On the back of a powered glove's finger, this part carries an air bellows over the middle knuckle, which bends from 0 to 90°. Clips 8.3 mm long straddle the bellows at 0, 21 and 42 mm along the finger; the last two stand on this part, their feet 4 mm above the cloth beneath. Their legs are 9.6 mm apart, with inward barbs 1.2 mm deep whose tops lie 1.2 mm above the feet. The bellows' axis is 7.2 mm above the feet; it is 9.5 mm thick in the clips and 17 mm between them. Under the first clip the strip before this one leaves a recess 17 mm wide, 8 mm long and 1.5 mm high, from 3.2 mm before the clip's middle, and the next strip needs the same under the last clip. Each clip is pushed outward with about 10 N. At rest the finger bends 35° and then 15° between clips. Yearly need: 80,000.

Two jobs pull against each other here: the clips need a firm hold, and the knuckle needs a soft hinge. One injection moulding in TPU of 70 Shore A does both, by its shape alone.

Under each clip stands a solid seat with a T-rail. Its stem is 7 mm wide and its head 9.5 mm, so each barb hooks under 1.15 mm of it. The head is hollowed for the bellows' neck, and low stops at both ends of the seat keep the clip from sliding.

Between seats the strip thins to a web of 0.7 mm. A window 11.5 mm wide leaves a band of 2.2 mm on each side to stretch as the finger closes. The 17 mm folds pass 2 mm above the web.

The webs are moulded at the resting bends of 35° and 15°. A tongue 1.5 mm thick fills the recess before, and the last seat is relieved by as much for the next strip, so the joints add no height.

CAD program (build123d, mm):

```python
"""Middle strip. The clips are called collars here, and the place of each a station.
y runs along the finger and z out of its back, from the middle of the first clip at its feet."""

import math
from build123d import *

BASE = (Align.CENTER, Align.CENTER, Align.MIN)
COLLAR_L = 8.4
HOOK = 1.2
ANCHOR_L = 14.4
KNOB_D = 12
SPAN = 12.6                     # between two collars, at their feet
NECK_D = 9.5
BELLOWS_Z = 7.2
SLOT_W = NECK_D + 0.1
STRIP_W, SEAT_H, SEAT_EDGE = 17, 4, 1.2
WEB_W, WEB_T = 16, 0.7          # the webs stretch by up to a half as the fist closes, and pucker as the hand opens
WEB_HOLE_W, WEB_HOLE_R, WEB_HOLE_RIM, WEB_HOLE_DRAFT = 11.5, 1.5, 0.5, 3      # under the bellows: only a band on each side of it has to stretch
TAIL_W, TAIL_L = 11, 5          # first end of the "index" and "finger" strips; this one has none
SPLICE_L, SPLICE_T = 8, 1.5     # one length of strip laps under the last seat of the one before, and is sewn through with it
STEM_W, STEM_H, HEAD_H, HEAD_EDGE = SLOT_W - 2 * HOOK - 0.2, 1.3, 3.3, 0.9      # T-rail on a seat
LUG_L, LUG_T = 0.6, 0.7         # stop at each end of a seat
TIP_FOOT_L = 18
BENDS = {"index": (0, 0, 26), "finger": (0, 22, 24), "middle": (35, 15), "tip": (22, 21), "short": (21,)}
INLETS, ENDS = ("index", "finger"), ("tip", "short")


def point(frame, x=0, y=0, z=0):
    return (frame * Pos(x, y, z)).position


def bent(length, angle, share=1):
    """The step along an arc of that length which bends toward -z."""
    if not angle:
        return Pos(Y=length * share)
    radius = length / math.radians(angle)
    return Pos(Z=-radius) * Rot(X=-angle * share) * Pos(Z=radius)


def lead(kind):
    """From the first station of a length to its first fold."""
    return (ANCHOR_L if kind in INLETS else COLLAR_L) / 2


def reach(kind, k=None):
    """Distance along the strip to station k of a length; to its last, if none is named."""
    k = len(BENDS[kind]) if k is None else k
    return k and lead(kind) - COLLAR_L / 2 + k * (SPAN + COLLAR_L)


def along(kind, s):
    """The frame at distance s along the strip of a length: straight under the collars, an arc between them."""
    frame, straight = Location(), lead(kind)
    for angle in BENDS[kind]:
        if s <= straight:
            break
        frame, s = frame * Pos(Y=straight), s - straight
        if s <= SPAN:
            return frame * bent(SPAN, angle, s / SPAN)
        frame, s, straight = frame * bent(SPAN, angle), s - SPAN, COLLAR_L
    return frame * Pos(Y=s)


def station(kind, k=None):
    return along(kind, reach(kind, k))


def seat():
    """With the T-rail that a collar's barbs hook under, hollowed for the neck."""
    with BuildPart() as p:
        with Locations((0, 0, -SEAT_H)):
            Box(STRIP_W, COLLAR_L + 2 * LUG_L, SEAT_H, align=BASE)
        fillet(p.edges().group_by(Axis.Z)[-1].filter_by(Axis.Y), SEAT_EDGE)
        with GridLocations(0, COLLAR_L + LUG_L, 1, 2):
            Box(KNOB_D, LUG_L, LUG_T, align=BASE)
        with BuildSketch(Plane.XZ):
            Rectangle(STEM_W, STEM_H, align=(Align.CENTER, Align.MIN))
            with Locations((0, STEM_H)):
                Rectangle(NECK_D, HEAD_H - STEM_H, align=(Align.CENTER, Align.MIN))
            chamfer(vertices().group_by(Axis.Y)[-1], HEAD_EDGE)
            with Locations((0, BELLOWS_Z)):
                Circle(SLOT_W / 2, mode=Mode.SUBTRACT)
        extrude(amount=COLLAR_L / 2, both=True)
    return p.part


def middle_seat(kind):
    return station(kind, len(BENDS[kind]) - 1)


def web_holes(kind, depth=2 * SEAT_H):
    """One through each web, square to the middle seat, from one seat to the next"""
    middle, count, rim = middle_seat(kind), len(BENDS[kind]), COLLAR_L / 2 + LUG_L + WEB_HOLE_RIM
    with BuildPart() as p:
        with BuildSketch(middle * Pos(Z=WEB_T - SEAT_H)):
            for k in range(1 if kind in INLETS else 0, count):
                short_of = TIP_FOOT_L / 2 if kind in ENDS and k + 1 == count else rim
                start = point(middle.inverse() * station(kind, k), 0, rim, -SEAT_H).Y
                end = point(middle.inverse() * station(kind, k + 1), 0, -short_of, -SEAT_H).Y
                with Locations((0, (start + end) / 2)):
                    RectangleRounded(WEB_HOLE_W, end - start, WEB_HOLE_R)
        extrude(amount=-depth, taper=-WEB_HOLE_DRAFT)
    return p.part


kind = "middle"

block, holes, splice = seat(), web_holes(kind), Pos(0, COLLAR_L / 2 + LUG_L - SPLICE_L / 2, -SEAT_H)
with BuildPart() as p:
    for k, angle in enumerate(BENDS[kind]):
        if k or kind not in INLETS:
            start = station(kind, k) * Pos(Y=COLLAR_L / 2)
            with BuildSketch(start * Pos(Z=WEB_T / 2 - SEAT_H) * Rot(X=90)):
                Rectangle(WEB_W, WEB_T)
            if angle:
                revolve(axis=Axis(point(start, z=-SPAN / math.radians(angle)), (-1, 0, 0)), revolution_arc=angle)
            else:
                extrude(amount=-SPAN)
        if kind not in ENDS or k + 1 < len(BENDS[kind]):
            with Locations(station(kind, k + 1)):
                add(block)
    if kind in INLETS:
        with Locations(station(kind, 1) * Pos(0, -COLLAR_L / 2 - LUG_L - TAIL_L / 2, -SEAT_H)):
            Box(TAIL_W, TAIL_L, WEB_T, align=BASE)
    else:
        with Locations(splice):
            Box(STRIP_W, SPLICE_L, SPLICE_T, align=BASE)
    if kind not in ENDS:
        with Locations(station(kind) * splice):
            Box(STRIP_W, SPLICE_L, SPLICE_T, align=BASE, mode=Mode.SUBTRACT)
    add(holes, mode=Mode.SUBTRACT)

result = p.part
```
